This shaft takes a motor's torque, 0.9 N m at peak and up to 5,000 rpm, into three planet gears. Zero is the rear bearing's rear face; forward is positive.

- Ball bearings, 4 mm bore: 0 to 4 and 6.5 to 10.5 mm, fitted from behind.
- Rotor hub: aluminium, 4 mm bore, 10.5 to 15.2 mm, also fitted from behind. It passes all the torque.
- Behind the rear bearing: a 0.3 mm shim and a 0.4 mm circlip for a 4 mm shaft.
- Between the bearings: a wave washer, which pushes the front one, and the shaft with it, forward with 7 N.
- Encoder pinion: 3 mm bore, −3.2 to −1.5.
- Planets: 48 teeth, module 0.4, 20°, shift −0.3, on radius 12, teeth from 18.65 to 23.65 mm.
- The output flange begins at 24.9.

The gears are greased and reverse often. We build 1,500 a year.

With planets of 48 teeth on radius 12, the sun has 12 teeth. So few would be undercut, and a shift of +0.3 prevents it. I cut the sun in one piece with the shaft: its roots are on 4.04 mm, which leaves no room for a bore.

The sun's teeth start at 15.2 mm, where their ends stop the hub, and run 8.7 mm, past the planets and 1 mm short of the flange. The hob clears the 4.03 mm shaft behind, because the tooth roots are just larger.

That 4.03 mm length is knurled to grip the hub. Torsion there is 16 × 900 / (π × 4.03³) = 70 MPa. The bearing journals are 4.004 mm, a light press. Then come a 3.8 mm circlip groove, 0.5 mm wide, and a 3.02 mm stub for the pinion.

16MnCr5 is turned, hobbed, case-hardened for the teeth, and ground.

CAD program (build123d, mm):

```python
"""Short rotor shaft. z runs forward, and the brief's zero, the rear bearing's rear face, is at z = 13.6."""

import math
from types import SimpleNamespace
from build123d import *

BREAK = 0.2  # chamfer on small edges and the mouths of holes
LEAD_IN = 0.3  # chamfer on seats and spigots
PRESS = 0.02  # interference of a press fit
BEARING_PRESS = 0.004  # the same on a bearing's journal, k5; only one ring of a bearing is pressed, so that it keeps its play
TONGUE_T = 0.5
SHORT_CAGE_T = 3
SEAL_GAP = 0.2  # radial, of a gap seal
NECK_D, NECK_L = 8, 1.2  # of the rotor hub; it runs in the long housing's wall or in the short cage's plate
NECK_BORE = NECK_D + 2 * SEAL_GAP
GREASE_PLATE_D = 42  # the short cage's plate, which runs in its housing's rib
PRESSURE_ANGLE = 20
SHIFT = 0.3  # suns plus, planets and rings minus
BACKLASH = 0.02
RING_ADDENDUM = 0.9  # in modules; cut back to clear the planets' roots


def gear(module, teeth, shift=0.0, thinned=0.0):
    pitch_d = module * teeth
    return SimpleNamespace(module=module, teeth=teeth, shift=shift, thinned=thinned, pitch_d=pitch_d,
                           tip_d=pitch_d + 2 * module * (1 + shift), root_d=pitch_d - 2 * module * (1.25 - shift))


def stage(module, sun, planet):
    ring = gear(module, sun + 2 * planet, -SHIFT)
    ring.tip_d, ring.root_d = ring.pitch_d - 2 * module * RING_ADDENDUM, ring.pitch_d + 2 * module * (1.25 - SHIFT)
    return SimpleNamespace(sun=gear(module, sun, SHIFT), planet=gear(module, planet, -SHIFT, BACKLASH), ring=ring,
                           pin_r=module * (sun + planet) / 2, ratio=1 + ring.teeth / sun)


SINGLE_STAGE = stage(0.4, 12, 48)  # 10:1
ENCODER_MODULE, ENCODER_BACKLASH = 0.3, 0.06
HEAD_T = 0.5
WEB_H, WEB_T = 26.6, 1  # rotor hub
ROTOR_FRONT_H = WEB_H + WEB_T
SUN_H = ROTOR_FRONT_H + NECK_L
SMALL_BORE = 4
SMALL_W = 4
SMALL_JOURNAL_D = SMALL_BORE + BEARING_PRESS
SPACER_T = 0.3  # shim against the rear bearing's inner ring
REAR_BEARING_H, FRONT_BEARING_H = 13.6, 20.1
HUB_SEAT_H = FRONT_BEARING_H + SMALL_W
KNURL_D = 4.03  # the rotor hub's seat, across its knurl, which is drawn plain
CLIP_GROOVE_D, CLIP_GROOVE_W, CLIP_T = 3.8, 0.5, 0.4  # DIN 471 4 x 0.4
CLIP_H = REAR_BEARING_H - SPACER_T - CLIP_T  # the wave washer draws this wall of the groove against the clip
STUB_D, STUB_H, STUB_L = 3, 10.5, 1.6  # the rotor shaft's rear end
SHORT = SimpleNamespace(
    name="Short", index=0, length=45, housing_l=27, cover_t=3.8,
    place=(0, 0), yaw=0, output_angle=49,
    mouth_d=35.6, notch_depth=2.8, notch_corner=0, screws=(30, 135, 165, 210, 315, 345), small_screws=(), jacks=(), dowels=(),
    tongue_t=TONGUE_T, pocket_to=16, pocket_depth=1.5, window_w=15, cover_window=(-7.5, 8.7), lamp_angle=-13,
    collar_d=37.6, collar_z=-1,
    ring_gear_l=5.7, seat_l=8, rib_d=GREASE_PLATE_D + 2 * SEAL_GAP, key_l=6,
    cage_d=GREASE_PLATE_D, cage_t=SHORT_CAGE_T, cage_bore=NECK_BORE,
    planet_room_r=10.3, sun_room_r=10.3, cage_dowels=(),  # friction under the cage's screws holds three times its share of 7 N m
    input=SINGLE_STAGE, output=SINGLE_STAGE, ratio=SINGLE_STAGE.ratio, sun_l=8.7,
    pinion=gear(ENCODER_MODULE, 27), wheel=gear(ENCODER_MODULE, 40, thinned=ENCODER_BACKLASH),  # repeat after 4 output turns
    rated=3, peak=7, rpm=410, payload=1.5, grams=310)


def polar(r, angle):
    return r * math.cos(math.radians(angle)), r * math.sin(math.radians(angle))


def corners(profile):
    """The (diameter, z) corners of a turned profile; a third number chamfers its corner."""
    points = []
    for before, (d, z, *size), after in zip(profile[-1:] + profile, profile, profile[1:] + profile[:1]):
        for other in (before, after) if size else ():
            share = size[0] / math.hypot((other[0] - d) / 2, other[1] - z)
            points.append((d + (other[0] - d) * share, z + (other[1] - z) * share))
        if not size:
            points.append((d, z))
    return points


def half_section(profile):
    with BuildSketch(Plane.XZ) as sketch:
        with BuildLine():
            Polyline([(d / 2, z) for d, z in corners(profile)], close=True)
        make_face()
    return sketch.sketch


def flank(wheel, inner_d, outer_d, thicker=0.0):
    """One flank of the tooth on +x as (radius, angle), from inside to outside."""
    alpha = math.radians(PRESSURE_ANGLE)
    base = wheel.pitch_d / 2 * math.cos(alpha)
    half = (math.pi / 2 + 2 * wheel.shift * math.tan(alpha) + (thicker - wheel.thinned) / wheel.module) / wheel.teeth + math.tan(alpha) - alpha
    first, last = (math.sqrt(max(d / 2 / base, 1) ** 2 - 1) for d in (inner_d, outer_d))
    rolls = [math.sqrt(first**2 + (last**2 - first**2) * (k / 4) ** 1.5) for k in range(5)]
    return [(base * math.hypot(1, t), math.degrees(half - t + math.atan(t))) for t in rolls]


def toothed(wheel, inner_d, outer_d, z=0, thicker=0.0):
    """The outline of a spur gear between two diameters; for a ring gear, that of its hole."""
    side, step = flank(wheel, inner_d, outer_d, thicker), 360 / wheel.teeth
    (foot_r, foot), (tip_r, tip) = side[0], side[-1]
    with BuildSketch(Plane.XY.offset(z)) as sketch:
        with BuildLine(mode=Mode.PRIVATE) as tooth:
            for way in (-1, 1):
                Spline([polar(r, way * a) for r, a in side])
                if foot_r > inner_d / 2 + 1e-6:
                    Line(polar(inner_d / 2, way * foot), polar(foot_r, way * foot))
            CenterArc((0, 0), tip_r, -tip, 2 * tip)
            CenterArc((0, 0), inner_d / 2, foot, step - 2 * foot)
        add(Face(Wire([edge.rotate(Axis.Z, k * step) for k in range(wheel.teeth) for edge in tooth.edges()])))
    return sketch.sketch


def tooth_gaps(wheel, z=0):
    """What the hob takes out of a blank."""
    # The hob's own root fillets are left out
    with BuildSketch(Plane.XY.offset(z)) as sketch:
        Circle(wheel.tip_d / 2 + 1)
        add(toothed(wheel, wheel.root_d, wheel.tip_d + 0.2 * wheel.module), mode=Mode.SUBTRACT)
    return sketch.sketch


def rotor_shaft_profile(unit):
    tip, end, groove = unit.input.sun.tip_d, SUN_H + unit.sun_l, CLIP_H + CLIP_GROOVE_W
    return [(0, end), (tip, end, LEAD_IN), (tip, SUN_H), (KNURL_D, SUN_H), (KNURL_D, HUB_SEAT_H + HEAD_T), (SMALL_JOURNAL_D, HUB_SEAT_H + BREAK),
            (SMALL_JOURNAL_D, groove), (CLIP_GROOVE_D, groove), (CLIP_GROOVE_D, CLIP_H), (SMALL_JOURNAL_D, CLIP_H),
            (SMALL_JOURNAL_D, STUB_H + STUB_L, 0.1), (STUB_D + PRESS, STUB_H + STUB_L), (STUB_D + PRESS, STUB_H, BREAK), (0, STUB_H)]


profile = rotor_shaft_profile(SHORT)
wheel = SINGLE_STAGE.sun
start = SUN_H
end = SUN_H + SHORT.sun_l

with BuildPart() as blank:
    revolve(half_section(profile), Axis.Z)
    extrude(tooth_gaps(wheel, start), amount=end - start, dir=(0, 0, 1), mode=Mode.SUBTRACT)

result = blank.part
```
